- Upper floor of a robot's base, which carries the column and a lidar.
- Datum: column axis; x across, y to the rear, in mm.
- Below: six posts with M6 threads at (±80, −108), (±100, 0), (±102, 100).
- Above: two uprights with M5 threaded ends, at (±55, ±10).
- Lidar, 190 g, M3 threads in its base at (±20, −120) and (±20, −80).
- A plastic liner held by four M4 screws from above at (±32, ±16). Its ribs stand on this part out to 167 radius.
- Cable looms rise through a grommet for a 60 × 22 slot at (0, 40).
- A skirt surrounds it, inside radius 188.
- Load: 8 kg above, and 11 N m from a push on the robot's head.
- 3,000 needed yearly.

Every neighbour meets this part on a level face, so a flat plate does the job: 4.76 mm aluminium 5052, laser-cut, with no bends.

Its radius of 186 mm supports the liner's ribs and stays 2 mm inside the skirt. Even if only a strip 100 mm wide resisted the push, the stress would be 6 × 11,000/(100 × 4.76²) = 29 MPa, far below the yield of this alloy.

The liner's screws come from above, where no nut could be held, so those four holes are tapped M4. The thickness gives them more than six threads. All other holes are plain clearance: 6.6 mm for the posts, 5.5 mm for the uprights, 3.4 mm for the lidar. Uprights and lidar are screwed on from below before the deck goes onto its posts.

CAD program (CadQuery, mm):

```python
"""Deck."""

import cadquery as cq

CLEAR = {2: 2.4, 3: 3.4, 3.5: 4, 4: 4.5, 5: 5.5, 6: 6.6}  # clearance holes, ISO 273 medium
POSTS = [(sx * x, y) for sx in (1, -1) for x, y in ((80, -108), (100, 0), (102, 100))]  # under the deck, the robot's battery slides out to the rear between the last pair
DECK_R, DECK_T = 186, 4.76
LIDAR_Y = -100
LIDAR_HOLES = 40
LOOM_Y, LOOM_HOLE = 40, (60, 22)
SLOT_FEET = (64, 32)
UPRIGHT_X = 55
UPRIGHT_D = 40


def corners(width, height):
    """A centred pattern of four holes, or of two if one pitch is 0."""
    return [(x, y) for x in sorted({-width / 2, width / 2}) for y in sorted({-height / 2, height / 2})]


LIDAR_SCREWS = [(x, y + LIDAR_Y) for x, y in corners(LIDAR_HOLES, LIDAR_HOLES)]
UPRIGHT_SCREWS = corners(2 * UPRIGHT_X, UPRIGHT_D / 2)

plate = (
    cq.Workplane("XY")
    .circle(DECK_R)
    .pushPoints([(0, LOOM_Y)]).slot2D(*LOOM_HOLE)
    .pushPoints(POSTS).circle(CLEAR[6] / 2)
    .pushPoints(UPRIGHT_SCREWS).circle(CLEAR[5] / 2)
    .pushPoints(LIDAR_SCREWS).circle(CLEAR[3] / 2)
    .pushPoints(corners(*SLOT_FEET)).circle(4 / 2)
    .extrude(DECK_T)
)

result = plate
```
